This conductor links the end of a coil to a vacuum capacitor in an RF matching box, and it sits at the highest voltage in the box: 9 kV peak, with up to 60 A at 13.56 MHz. At this frequency the current stays in a skin of 18 micrometres.

Take the capacitor's axis as datum and look at its driven end, x right, z up. Four M5 threads lie on a 34 mm square around an 18 mm nose, which must stay free. The coil's end is pressed flat, 18.3 mm wide, and lies in the same plane, with an M5 bolt at (46.5,−90). The earthed floor is 143.1 mm below the axis, and an earthed aluminium carrier is 45.1 mm above it. From the carrier a PTFE support hangs against the front of the link, held by the upper two M5 screws. Two 8 mm brass inserts in its top touch the carrier, so they are earthed too. They sit 22 mm either side of the axis, with their centres 6 mm in front of the link, and reach down to 35.1 mm above the axis. A fan on the left blows air across.

We make 400 boxes a year, with one such link in each.

Both joints lie in one plane, so I cut the link flat by laser from 1.52 mm ETP copper, with no bend. Silver plating goes where the current runs, in the surface.

From the capacitor the strap drops 90 mm and then turns right to the coil. The drop is 30 mm wide. Below the pad, 65 mm of it has about 1 milliohm, so 60² × 0.001 = 3.6 W. A 20 mm strip would lose nearly half as much again. The drop is set 10 mm towards the coil, flush with the pad's edge, which shortens the cross arm. That arm is 20 mm wide, a little more than the coil's flat end. The flat is cut square, and its lower right corner stands 3.5 mm outside the arm's round, so that corner must be rounded on the coil.

At 9 kV a sharp corner invites corona. The arms therefore end in full rounds, the pad's corners have 8 mm radius, and the edges are tumbled. The lowest point is still 38 mm above the floor. The carrier is nearer, 20 mm above the pad, and the inserts in the PTFE support are nearest, 10.7 mm from the pad's upper corners: 9 kV over 10.7 mm averages 0.84 kV/mm, while air in an even field breaks down at about 3 kV/mm. The field there is not even, as the inserts have sharp threads and air below them, so the first box must be checked for corona at that spot at 9 kV.

The pad is 50 mm square, with four 5.5 mm holes and a 20 mm hole that clears the nose by 1 mm.

The model, in OpenSCAD:

```openscad
// Coil strap.

$fn = 96;

CLEAR_5 = 5.5;
LINE_Z = 155;
TUNE_X = 77.5;
AXIS_Z = 145;
CAP_HOLES = 34;
CAP_NOSE = 18;
STRAP_T = 1.52;
STRAP_W = 20;
PAD = 50;
COIL_PITCH = 20;
COIL_TURNS = 5;
COIL_LEG = 60;
COIL_EYE = 10;
COIL_IN = [224, LINE_Z];
COIL_OUT = [COIL_IN[0] - COIL_PITCH * COIL_TURNS, LINE_Z - 2 * (COIL_LEG - COIL_EYE)];
OUTPUT_W = 30;

x = (PAD - OUTPUT_W) / 2;
coil = [COIL_OUT[0] - TUNE_X, COIL_OUT[1] - AXIS_Z];

module capacitor_pad() {
    offset(r = (PAD - CAP_HOLES) / 2)
        square(CAP_HOLES, center = true);
}

module capacitor_holes() {
    circle(r = CAP_NOSE / 2 + 1);
    for (i = [-1, 1], j = [-1, 1])
        translate([i, j] * CAP_HOLES / 2)
            circle(d = CLEAR_5);
}

module strap_arm(start, end, width = STRAP_W) {
    hull()
        for (p = [start, end])
            translate(p)
                circle(d = width);
}

linear_extrude(height = STRAP_T)
    difference() {
        union() {
            strap_arm([x, 0], [x, coil[1]], OUTPUT_W);
            strap_arm([x, coil[1]], coil);
            capacitor_pad();
        }
        capacitor_holes();
        translate(coil)
            circle(d = CLEAR_5);
    }
```
